Background: in an indexing table, a gear below must be joined to the spindle for each step and released afterwards. This ring slides 3 mm to do it. Datum: spindle axis, z = 0 on the gear's top face.

Requirements:
- Slide on the spindle's hexagon, 16.97 mm across flats, z 0.3 to 8.2, with a lead cone at its lower end. The spindle is lowered through the ring blind.
- Engage the gear's seats: six holes of 4.2 mm, 2.8 mm deep, at 12 mm radius and 60° pitch, with chamfered mouths. When the ring goes down, they lie in line with the middles of the hexagon's flats.
- Be fully clear of the gear when raised.
- Be moved by a fork 2 mm thick, with a 23.4 mm gap and 29 mm outside. Its blade lies at z 4.8 to 6.8 when raised.
- Stay inside a 32 mm recess above z 7, with its roof at z 8.2.
- Carry 2.5 Nm either way, with light knocks; greased.
- 400 pieces a year.

A sliding hexagon and repeated knocks on small dogs ask for hard steel all through, so the ring is O1, turned and milled, then hardened. The hexagon runs right through, which lets a wire cut it to 17 mm after hardening. That leaves 0.03 mm of play. A cone at its upper mouth meets the one on the spindle during blind assembly.

Three 4 mm dogs, 120° apart, are cut in one piece with the ring. They stand 2.6 mm down: 0.7 mm clear of the gear when raised, and 2.3 mm into the seats when lowered. If one dog takes everything, 2.5 / 0.012 = 208 N shears it at 17 MPa. Chamfered tips help them in.

The fork runs in a groove 2.1 mm wide, with a neck of 23 mm. That leaves 1.7 mm of steel outside the hexagon's corners. At 29 mm across and 4.6 mm high, the ring rises into the recess with 0.3 mm left under its roof.

The model, in CadQuery:

```python
"""Clutch ring.

Here z = 0 is the ring's underside, from which the dogs stand down.
It lies 3.3 mm above the gear's top face when raised, and 0.3 mm when lowered.
"""

import math
import cadquery as cq

BODY = 80
DOG_R = 12
DOG_D = 4
DOG_L = 2.6
DOGS = 3
DOG_CHAMFER = 0.3
HEX_AF = 17
HEX_END = 16.6
HEX_LEAD = 1
LOCK_AT = 270
CLUTCH_D = 29
CLUTCH_NECK = 23
CLUTCH_H = 4.6
CLUTCH_LIP = 1.45
CLUTCH_GROOVE = 2.1


def level(z):
    return cq.Workplane("XY").workplane(offset=z)


def groove(root, z, width):
    """An outside groove from z upward."""
    return level(z).circle(BODY / 2).circle(root / 2).extrude(width)


def socket(z, across_flats, depth):
    return level(z).polygon(6, across_flats / math.cos(math.pi / 6)).extrude(-depth)


lead = cq.Workplane(
    obj=cq.Solid.makeCone(
        HEX_END / 2,
        HEX_END / 2 + HEX_LEAD,
        HEX_LEAD,
        pnt=cq.Vector(0, 0, CLUTCH_H - HEX_LEAD),
    )
)

dogs = (
    level(0)
    .polarArray(DOG_R, LOCK_AT, 360, DOGS)
    .circle(DOG_D / 2)
    .extrude(-DOG_L)
)

ring = (
    level(0)
    .circle(CLUTCH_D / 2)
    .extrude(CLUTCH_H)
    .cut(groove(CLUTCH_NECK, CLUTCH_LIP, CLUTCH_GROOVE))
    .cut(socket(CLUTCH_H, HEX_AF, CLUTCH_H))
    .cut(lead)
    .union(dogs)
    .faces("<Z")
    .edges()
    .chamfer(DOG_CHAMFER)
)

result = ring
```
